The back half of a robot's head, painted and in full view. It closes against a front half already designed.

Datum: the centre of the seam; x across, y back, z up.

- At the seam both halves follow an oval 340 × 232 mm, |x/170|^2.9 + |z/116|^2.9 = 1.
- The head's frame ends in flat lugs facing back at y = 112, with M3 nuts at x = ±22, z = ±22. Screws come from behind, and their heads must be sunk.
- An 84 mm round crown stands upright through the top, halved by the seam.
- Below, an 86 mm neck collar reaches up to z = −94. The head tilts ±15° about an axis at z = −43.
- The front half's rim has a moulding mark up to 0.5 mm proud and 12 mm long, underneath at x = 56.
- 150 a year for six years; one affordable tool.

A deep shell with four bosses inside, 900 times over, justifies one soft injection tool. ABS takes paint well.

The wall is 2.5 mm and the depth 134 mm. The sides lean 2°, and top and underside 1.4°, so that the shell leaves the tool straight back.

Four bosses, 11 mm at their ends, run from the back wall to the lugs at y = 112. Each is hollow from outside, 6.6 mm wide, down to a 2.5 mm floor. Short M3 screws clamp that floor, and their heads vanish about 16 mm deep.

The crown's half opening follows an 85 mm circle. The neck opening is 101 mm wide at the seam and reaches 80 mm back. At 15° the underside shifts by 73 × sin 15° = 19 mm, and the collar's 43 mm radius still clears. The opening's edges reach the seam at 5° to the tool's pull, so its halves do not rub where they shut. At the crown, the edges of a plain half circle reach the seam along the pull, and there they rub. So the last 3.5 mm of each edge opens at 5° too, to 85.3 mm across at the seam.

A pocket in the rim, 0.6 mm deep, runs from the neck opening to x = 63 and swallows the front half's mark.

The model, in build123d:

```python
"""Rear head shell. Here z counts from the floor, and the centre of the seam lies at z = 1378."""

import math
from functools import cache
from build123d import *

UP = (0, 0, 1)
BACK = (0, 1, 0)
SIDES = (1, -1)  # the robot's left is +x
HANGING = (Align.CENTER, Align.CENTER, Align.MAX)
CLEARANCE = {2.5: 2.9, 3: 3.4, 4: 4.5, 5: 5.5, 6: 6.6, 8: 9}


def spot(x, y, z, way=UP):
    """The place of a screw's seat or a hole's mouth; its z points out of the work."""
    return Location(Plane((x, y, z), z_dir=way))


def oval(a, b, n, turn):
    """A point of the oval with half widths a and b; n is 2 for an ellipse and 3 for a full one."""
    c, s = math.cos(math.radians(turn)), math.sin(math.radians(turn))
    r = (abs(c) ** n + abs(s) ** n) ** (-1 / n)
    return a * r * c, b * r * s


SEAM = 0.4  # the gap between the halves; each stops half of this short of the middle plane
CHEEK_BACK = 112
HEAD_Z, HEAD_A, HEAD_B, HEAD_FULLNESS = 1378, 170, 116, 2.9
HEAD_WALL, HEAD_DRAFT, HEAD_FILLET = 2.5, 2, 1.5
HEAD_FRONT = (110, 143, 4, 7)  # depth from the seam, depth at which the curve would close, its fullness, drop of the centre
HEAD_REAR = (134, 139, 2.6, 0)
VISOR_T = 2
HEAD_SEATS = [spot(s * 22, CHEEK_BACK + HEAD_WALL, z, BACK) for s in SIDES for z in (1356, 1400)]
NECK_OPENING, SHUT_OFF = (50, 80), 5  # its sides and those of the crown's opening meet the seam at this angle, at which the mould's halves shut on each other
HEAD_GATE_X, GATE_POCKET = 56, (14, 0.6)  # each shell is gated on its rim beside the neck, and a pocket in the other's rim takes the vestige
CROWN_D = 84


def bore(places, d, depth, mode=Mode.SUBTRACT):
    """Round holes, or with Mode.ADD bosses, from each place down its axis."""
    with Locations(*places):
        Cylinder(d / 2, depth, align=HANGING, mode=mode)


def tapered(places, d, depth, widen, mode=Mode.ADD):
    """Bosses and pins with one degree of draft, from each place down its axis."""
    with Locations(*places):
        Cone(d / 2 + widen * depth * math.tan(math.radians(1)), d / 2, depth, align=HANGING, mode=mode)


def brick(x0, x1, y0, y1, z0, z1, mode=Mode.ADD):
    with Locations(((x0 + x1) / 2, (y0 + y1) / 2, (z0 + z1) / 2)):
        Box(abs(x1 - x0), abs(y1 - y0), abs(z1 - z0), mode=mode)


def oval_wire(a, b, n, plane, x=0.0, y=0.0):
    return plane * Wire([Edge.make_spline([Vector(oval(a, b, n, 10 * k)) + Vector(x, y) for k in range(36)], periodic=True, parameters=list(range(37)))])


@cache
def head_body(way, depth=0.0):
    """The front (-1) or rear (1) half of the head as a solid, this far under its skin; it starts a little past the seam."""
    reach, close, fullness, drop = HEAD_FRONT if way < 0 else HEAD_REAR
    end, sections = reach - depth - (VISOR_T if depth and way < 0 else 0), []
    for k in range(17):
        d = -2 - depth + (end + 2 + depth) * math.sin(math.radians(80 * k / 16)) / math.sin(math.radians(80))
        share = (1 - (max(d, 0) / (close - depth)) ** fullness) ** (1 / fullness) - d * math.tan(math.radians(HEAD_DRAFT)) / HEAD_A
        sections.append(oval_wire((HEAD_A - depth) * share, (HEAD_B - depth) * share, HEAD_FULLNESS, Plane.XZ.offset(-way * d), 0, HEAD_Z - drop * (max(d, 0) / reach) ** 4))
    body = Solid.make_loft(sections)
    return body.fillet(HEAD_FILLET, body.faces().sort_by(Axis.Y)[0].edges()) if depth and way < 0 else body


def head_notches(way):
    """The openings for neck and crown, which the seam halves, and the pocket that faces the other shell's gate."""
    crown = (CROWN_D + 1) / 2
    with BuildPart() as notches:
        for a, b, low in ((*NECK_OPENING, HEAD_Z - HEAD_B - 10), (crown, crown, HEAD_Z + HEAD_B - 20)):
            start = math.atan(b / a * math.tan(math.radians(SHUT_OFF)))
            with BuildSketch(Plane.XY.offset(low)):
                with BuildLine():
                    end = add(Edge.make_ellipse(a, b, start_angle=math.degrees(start), end_angle=180 - math.degrees(start))).edge()
                    for tip in (end @ 0, end @ 1):
                        Line(tip, (math.copysign(a / math.cos(start), tip.X), 0))
                    mirror(about=Plane.XZ)
                make_face()
            extrude(amount=40)
        with Locations((way * HEAD_GATE_X, 0, HEAD_Z - HEAD_B)):
            Box(GATE_POCKET[0], SEAM + 2 * GATE_POCKET[1], 20)
    return notches.part


def rear_bosses():
    with BuildPart() as bosses:
        tapered([seat * Pos(0, 0, -HEAD_WALL) * Rot(180, 0, 0) for seat in HEAD_SEATS], 11, HEAD_REAR[0] - CHEEK_BACK - 1.5, 1)
    return bosses.part


def rear_openings():
    with BuildPart() as openings:
        tapered([seat * Rot(180, 0, 0) for seat in HEAD_SEATS], 6.6, 24, 1)
        bore(HEAD_SEATS, CLEARANCE[3], HEAD_WALL, Mode.ADD)
    return openings.part


way = 1
bosses = rear_bosses()
openings = rear_openings()

with BuildPart() as shell:
    add(head_body(way))
    add(head_body(way, HEAD_WALL), mode=Mode.SUBTRACT)
    brick(-200, 200, way * SEAM / 2, way * 200, HEAD_Z - 150, HEAD_Z + 150, Mode.INTERSECT)
    add(bosses)
    add([openings, head_notches(way)], mode=Mode.SUBTRACT)

result = shell.part
```
